Wanted: the visible outer half of a toy dog's left hind leg, 200,000 a year. It should look like robot armour, show no screws, and cover the wheel's top without touching it.

Datum: hip axis, x to the tail, y up, z out from the dog's middle, in mm.

- Inner half: meets this one at z = 60 below y = −58; above that the joint leans inward by 0.165 per mm. Screws of 2.2 × 8 come through it at (11, 9), (8, −28), (35, −68.5), and 31 from the wheel axis at 176°. At the first three it has locating holes, 4.2 wide and 1.5 deep.
- Wheel: axis at (10.5, −98.5). The tyre is 52 × 4.5, centred on z = 60. Outside it a dome of 24.2 radius turns with it.
- Trim disc: 16 across and 2 thick, with a 4 mm peg 4 long, centred at (40.5, −51), its face about 72 from the middle.

Screws from the inner side need bosses here. Three, 4.6 mm thick, end in 4 mm spigots that enter the inner half by 1.5 mm and align the joint. A fourth beside the wheel ties the hood down. Holes that ended just past the screws' tips would leave the first three solid for 3 to 8 mm up to the wall. Lumps 5 mm thick behind a 2 mm wall leave sink marks on the face that is meant to be seen, so these holes go on to 1.5 mm below that face. The ring left round each is at most 1.8 mm thick. That is still much for a 2 mm wall, so the first mouldings must be looked over for faint marks. The pins that form these holes are up to 16 mm long and taper to 1.5 mm, so they are separate pieces of the mould that can be replaced.

The hood is part of a sphere of 30 mm radius with a 2 mm wall, so it clears the tyre by 2 mm. It spans 194° over the wheel and is cut off at the side, where the turning dome shows. Inside, the leg keeps 0.7 mm from that dome.

The armour is the skin itself, raised by 0.55 to 1.7 mm in fields. The inside does not follow them, and the leg's wall is 2 mm under the lowest skin. Where notches cut into the edges, the wall behind is moved inward to keep about 1.3 mm.

The trim disc lies 0.2 mm below the top of a raised ring, in a recess 0.6 mm wider all round. ABS suits the glue and the mould, which opens along z with no slides.

The model, in FreeCAD:

```python
"""Left hind leg outer."""

import math
import FreeCAD as App
import Part
from FreeCAD import Vector

SHOULDER = Vector(4, 0, 135)
SPINE, SPINE_PITCH = 110, 5.5  # shoulders to hips, falling toward the tail
TYRE_R = 26
REAR_AXLE_X = 124
TORSO = App.Placement(SHOULDER, App.Rotation(Vector(0, 1, 0), SPINE_PITCH))
HIP = TORSO.multVec(Vector(SPINE, 0, 0))
PILOT, BOSS = 1.75, 4.6
SPIGOT = 1.5
PIN_DRAFT = 0.6
WHEEL = (REAR_AXLE_X - HIP.x, TYRE_R - HIP.z)
TRACK, KINK, SPLAY = 60, 58, 0.165
ROWS = (
    (-24.5, -2.5, 2.5, 43, 49.5, 2.3, 3), (-24.3, -12, 12.5, 41.9, 53, 2.3, 5), (-17, -21.5, 25.5, 41.8, 63.5, 2.4, 6), (-1.5, -25, 29.5, 41.8, 69, 2.5, 6),
    (16.5, -23.5, 28.5, 41.8, 70.5, 2.6, 5), (32.5, -14, 32.5, 41.9, 71, 2.8, 3.2), (42.5, 5, 50.5, 44.5, 71, 3.2, 3), (51.5, 23.5, 54.5, 47, 71, 3.3, 3.2),
    (64.5, 27.5, 48.5, 47.5, 71.5, 3.2, 3.2), (78.5, 18.5, 42.5, 48, 71.5, 3.2, 3.2), (91, 9.5, 38, 48.5, 71.5, 3.2, 3.2), (97, 10, 34, 49, 71, 3.2, 3.2),
)
PLATES = [
    (1, [(3, 32), (5, 20, 10), (4.5, 3.5), (12, 4.5, 5), (17, -3, 5), (11, -10.5, 4), (5.5, -10), (5, -23.5), (-4, -29, 15), (-14, -31, 15), (-40, -31), (-40, 32)]),
    (0.55, [(2, -19.8), (16, -38), (11, -45, 6), (12, -56), (-38, -56), (-38, -19.8)]),
    (1.7, [(-42, 20), (-14.5, 19.5), (-12, 17), (-18, 6, 12), (-19, -9.5), (-42, -10.5)]),
    (1, [(33, -58), (38, -59), (30, -79, 2), (25, -77, 2)]),
    (1, [(31, -31), (60, -31), (60, -40), (36, -40)]),
]
NOTCHES = [(1, 19.3, 15.5, 3, 52), (1, 25.2, 6, 4, 53), (-1, 19.3, -20, 3.5, 55.5)]
DISC = (40.5, -51)
RING_D, RING_TOP = 19.6, 72.3
SCREWS = [(11, 9), (8, -28), (35, -68.5)]
HOOD, TOE = (-6, 188), 176
LEG_WALL = 2
HOLE_ENDS = (63.3, 69.3, 69.9)  # the screws' holes end 1.5 below the visible face, so that no lump behind it leaves a sink mark
DISC_D, DISC_T, DISC_PEG = 16, 2, 4  # peg
BALL_R, HOOD_R, HOOD_SIDE, HOOD_TILT, TOE_R, TOE_PANEL = 24.2, 30, 17, 9, 31, 38


def tan(angle):
    return math.tan(math.radians(angle))


def polar(r, angle):
    return r * math.cos(math.radians(angle)), r * math.sin(math.radians(angle))


def bisect(values, limit):
    """How many of the ascending values do not exceed the limit."""
    return sum(value <= limit for value in values)


def running_sum(steps):
    sums = [0]
    for step in steps:
        sums.append(sums[-1] + step)
    return sums


def outline(points, inset=0.0, z=0.0):
    """A closed wire through corners (x, y) or (x, y, radius), moved inward by inset."""
    corners = [Vector(p[0], p[1], z) for p in points]
    count = len(corners)
    hand = math.copysign(1, sum(corners[k - 1].cross(corners[k]).z for k in range(count)))
    runs = []
    for k in range(count):
        a = (corners[k] - corners[k - 1]).normalize()
        b = (corners[(k + 1) % count] - corners[k]).normalize()
        turn = math.atan2(a.cross(b).z, a.dot(b))
        inward = Vector(-(a + b).y, (a + b).x, 0).normalize() * hand
        corner = corners[k] + inward * (inset / math.cos(turn / 2))
        if len(points[k]) > 2:
            r = max(points[k][2] - inset * hand * math.copysign(1, turn), 0.2)
            leg, bulge = r * abs(math.tan(turn / 2)), r * (1 / math.cos(turn / 2) - 1)
            runs.append((corner - a * leg, corner + (b - a).normalize() * bulge, corner + b * leg))
        else:
            runs.append((corner,))
    edges = []
    for k, run in enumerate(runs):
        if len(run) > 1:
            edges.append(Part.Arc(*run).toShape())
        edges.append(Part.makeLine(run[-1], runs[(k + 1) % count][0]))
    return Part.Wire(edges)


def oblong(length, width, x=0.0, y=0.0):
    return [(x + a * length / 2, y + b * width / 2) for a, b in ((-1, -1), (1, -1), (1, 1), (-1, 1))]


def prism(points, z0, z1, draft=1.0, inset=0.0):
    """The outline raised from z0 to z1, narrowing on its way by the draft."""
    return Part.makeLoft([outline(points, inset, z0), outline(points, inset + abs(z1 - z0) * tan(draft), z1)], True, True)


def post(at, d, z0, z1, flare=0.0):
    """A round of diameter d at z0, which widens toward z1 by the flare."""
    length = abs(z1 - z0)
    if flare:
        solid = Part.makeCone(d / 2, d / 2 + length * tan(flare), length)
    else:
        solid = Part.makeCylinder(d / 2, length)
    turn = App.Rotation(Vector(0, 0, 1), math.degrees(math.atan2(0.6, 0.8)))
    if z1 < z0:
        turn = turn * App.Rotation(Vector(1, 0, 0), 180)
    solid.Placement = App.Placement(Vector(at[0], at[1], z0), turn)
    return solid


def cored(at, d, mouth, floor):
    """A hole with the least draft, of diameter d half way down."""
    return post(at, d + abs(floor - mouth) * tan(PIN_DRAFT), mouth, floor, -PIN_DRAFT)


def spline_row(rows, u):
    """The row at u (0 to 1) on the cubic B-spline whose control rows these are."""
    last = len(rows) - 3
    knots, t = [0, 0, 0, *range(last + 1), last, last, last], u * last
    k = min(int(t), last - 1)
    d = list(rows[k:k + 4])
    for level in (1, 2, 3):
        for j in range(3, level - 1, -1):
            f = (t - knots[k + j]) / (knots[k + j + 4 - level] - knots[k + j])
            d[j] = [a + (b - a) * f for a, b in zip(d[j - 1], d[j])]
    return d[3]


def stations(rows, grow, count):
    """Evenly spaced rows (x, y0, y1, z0, z1, ...) of the skin that lies grow outside the given one."""
    fine = [spline_row(rows, k / 700) for k in range(701)]
    if grow:
        xs, size = [r[0] for r in fine], abs(grow)
        moved = []
        for r in fine:
            x = r[0] + grow * (2 * (r[0] - xs[0]) / (xs[-1] - xs[0]) - 1)
            near = [(n, math.sqrt(max(size ** 2 - (n[0] - x) ** 2, 0))) for n in fine[max(bisect(xs, x - size - 1e-9) - 1, 0):bisect(xs, x + size + 1e-9)]]
            edges = [way * (max if grow > 0 else min)(way * n[i] + math.copysign(rise, grow) for n, rise in near) for i, way in ((1, -1), (2, 1), (3, -1), (4, 1))]
            moved.append([x, *edges, *r[5:]])
        fine = [r for r in moved if r[2] - r[1] > 0.7 and r[4] - r[3] > 0.7]
    run = running_sum(math.hypot(b[0] - a[0], max(abs(v - u) for u, v in zip(a[1:5], b[1:5]))) for a, b in zip(fine, fine[1:]))
    rows = []
    for k in range(count):
        s = run[-1] * k / (count - 1)
        i = min(bisect(run, s), len(fine) - 1) - 1
        rows.append([a + (b - a) * (s - run[i]) / (run[i + 1] - run[i]) for a, b in zip(fine[i], fine[i + 1])])
    return rows


def spline(points, start, end):
    """The cubic B-spline that passes the points at 0, 1, 2... with the given derivatives at its ends."""
    last = len(points) - 1
    poles = [points[0], points[0] + start * (1 / 3), *points[1:-1], points[-1] - end * (1 / 3), points[-1]]
    for _ in range(50):
        for k in range(1, last):
            before = 1 / 4 if k == 1 else 1 / 6
            after = 1 / 4 if k == last - 1 else 1 / 6
            poles[k + 1] = (points[k] - poles[k] * before - poles[k + 2] * after) * (1 / (1 - before - after))
    curve = Part.BSplineCurve()
    curve.buildFromPolesMultsKnots(poles, [4] + [1] * (last - 1) + [4], [float(k) for k in range(last + 1)], False, 3)
    return curve.toShape()


def arch(x, y0, y1, base, top, fullness, draft):
    """Half a section across x: from y1 over the top to y0. Fullness 2 is an ellipse, 6 nearly square."""
    y, half, high = (y0 + y1) / 2, (y1 - y0) / 2, top - base
    lean = min(tan(draft) * abs(high), 0.6 * half)
    turns = [k * math.pi / 200 for k in range(201)]
    rise = [math.sin(t) ** (2 / fullness) if 0 < k < 200 else 0 for k, t in enumerate(turns)]
    fine = [(y + (half - lean * r) * math.copysign(abs(math.cos(t)) ** (2 / fullness), math.cos(t)), base + high * r) for t, r in zip(turns, rise)]
    run = running_sum(math.dist(a, b) for a, b in zip(fine, fine[1:]))
    points = []
    for k in range(15):
        s = run[-1] * k / 14
        i = min(bisect(run, s), 200) - 1
        points.append(Vector(x, *(a + (b - a) * (s - run[i]) / (run[i + 1] - run[i]) for a, b in zip(fine[i], fine[i + 1]))))
    start, end = (Vector(0, -lean, way * high).normalize() * (run[-1] / 14) for way in (1, -1))
    return spline(points, start, end)


def half_section(x, y0, y1, base, top, fullness):
    return Part.Wire([arch(x, y0, y1, base, top, fullness, 1.2), Part.makeLine(Vector(x, y0, base), Vector(x, y1, base))])


def leg_seam(y):
    """How far out the seam of a leg lies at the height y: the thigh splays, the shank is plumb."""
    return TRACK - SPLAY * max(KINK + y, 0)


def inboard():
    """All that lies inward of a leg's seam."""
    top, foot = 60, -160
    side = [(top, leg_seam(top)), (-KINK, TRACK), (foot, TRACK), (foot, 0), (top, 0)]
    profile = Part.makePolygon([Vector(-110, y, z) for y, z in side + side[:1]])
    return Part.Face(profile).extrude(Vector(220, 0, 0))


def leg_skin(grow):
    sections = []
    for depth, x0, x1, z0, z1, outer, inner in stations(ROWS, grow, 30):
        base = leg_seam(-depth) - (0.5 + abs(grow) / 2)
        sections.append(half_section(depth, x0, x1, base, z1, outer))
    return Part.makeLoft(sections, True, False, False, 8).rotated(Vector(0, 0, 0), Vector(0, 0, 1), -90)


def dome(r):
    return Part.makeSphere(r, Vector(0, 0, 0), Vector(0, 0, 1), -6, 90, 360).rotated(Vector(0, 0, 0), Vector(0, 0, 1), -60)


def sector(start, end):
    return [(0, 0), *(polar(60, start + (end - start) * k / 3) for k in range(4))]


def hood_side(drop):
    """What lies beyond the slanted side of a wheel's hood."""
    turn = App.Rotation(Vector(0, 0, 1), sum(HOOD) / 2 + 15) * App.Rotation(Vector(0, 1, 0), -HOOD_TILT)
    place = App.Placement(Vector(0, 0, HOOD_SIDE - drop), turn)
    return Part.makeBox(600, 600, 200, Vector(-300, -300, 0)).transformed(place.toMatrix())


def at_foot(solid):
    """Moves a shape that rises from the tyre's middle plane to a leg's foot."""
    return solid.translated(Vector(WHEEL[0], WHEEL[1], TRACK))


def leg_screws():
    """Where the screws that close a leg lie, and the seam's height at each."""
    return [(at, leg_seam(at[1])) for at in SCREWS]


def leg_half(room, holes):
    """A leg's outer half: its skin with armour plates, disc seat and wheel hood, hollowed and cut at the seam."""
    seam = leg_seam(DISC[1])
    hood = dome(HOOD_R).common(prism(sector(*HOOD), -4, 32)).cut(hood_side(0))
    toe = dome(HOOD_R + 0.5).common(prism(sector(HOOD[1] - TOE_PANEL, HOOD[1] - 1), -3.5, 9))
    half = leg_skin(0)
    for grow in sorted({proud for proud, _ in PLATES}):
        skin = leg_skin(grow)
        half = half.fuse([skin.common(prism(points, 38, 78)) for proud, points in PLATES if proud == grow])
    half = half.cut(at_foot(Part.makeSphere(HOOD_R - 1).rotated(Vector(0, 0, 0), Vector(0, 0, 1), -90)))
    half = half.fuse([
        post(DISC, RING_D, RING_TOP, seam - 3, 3),
        at_foot(hood.fuse(toe)),
        at_foot(post(polar(TOE_R, TOE), BOSS + 0.2, 6, -2, 1)),
    ])
    half = half.cut(room)
    half = half.cut(inboard())
    return half.cut([
        post(DISC, DISC_D + 1.2, RING_TOP - (DISC_T + 0.2), RING_TOP + 3, 12),
        post(DISC, DISC_PEG, RING_TOP, RING_TOP - (DISC_T + 4.5)),
        *holes,
    ])


def leg_room(foot_room, bosses):
    seam = leg_seam(DISC[1])
    floor = RING_TOP - (DISC_T + 1.9)
    hollow = leg_skin(-LEG_WALL).cut(post(DISC, RING_D + 0.6, floor, RING_TOP + 3, 10))
    hollow = hollow.fuse([post(DISC, RING_D - 4, floor, seam - 4, 2), at_foot(foot_room)])
    return hollow.cut([post(DISC, DISC_PEG + 2.6, RING_TOP - (DISC_T + 5.7), RING_TOP + 3, 1), *bosses])


def outer_leg():
    foot_room = dome(HOOD_R - LEG_WALL).cut(hood_side(LEG_WALL)).fuse(dome(BALL_R + 0.7))
    bosses = [post(at, BOSS, seam - 4, 80, 0.7) for at, seam in leg_screws()]
    notches, backing = ([prism(oblong(10, high, way * (x + 5), y), z - wall, 80, -1, -wall) for way, x, y, high, z in NOTCHES] for wall in (0, 1.3))
    half = leg_half(leg_room(foot_room, bosses + backing), notches)
    half = half.fuse([post(at, BOSS - 0.6, seam + 1, seam - SPIGOT) for at, seam in leg_screws()])
    # The holes have the pilot's size amid the thread, and narrow with the least draft to their ends
    pilots = [post(at, PILOT + 9 * tan(PIN_DRAFT), seam - 3, end, -PIN_DRAFT) for (at, seam), end in zip(leg_screws(), HOLE_ENDS)]
    half = half.cut([*pilots, at_foot(cored(polar(TOE_R, TOE), PILOT, -1, 5))])
    return half.removeSplitter()


result = outer_leg()
Part.show(result)
```
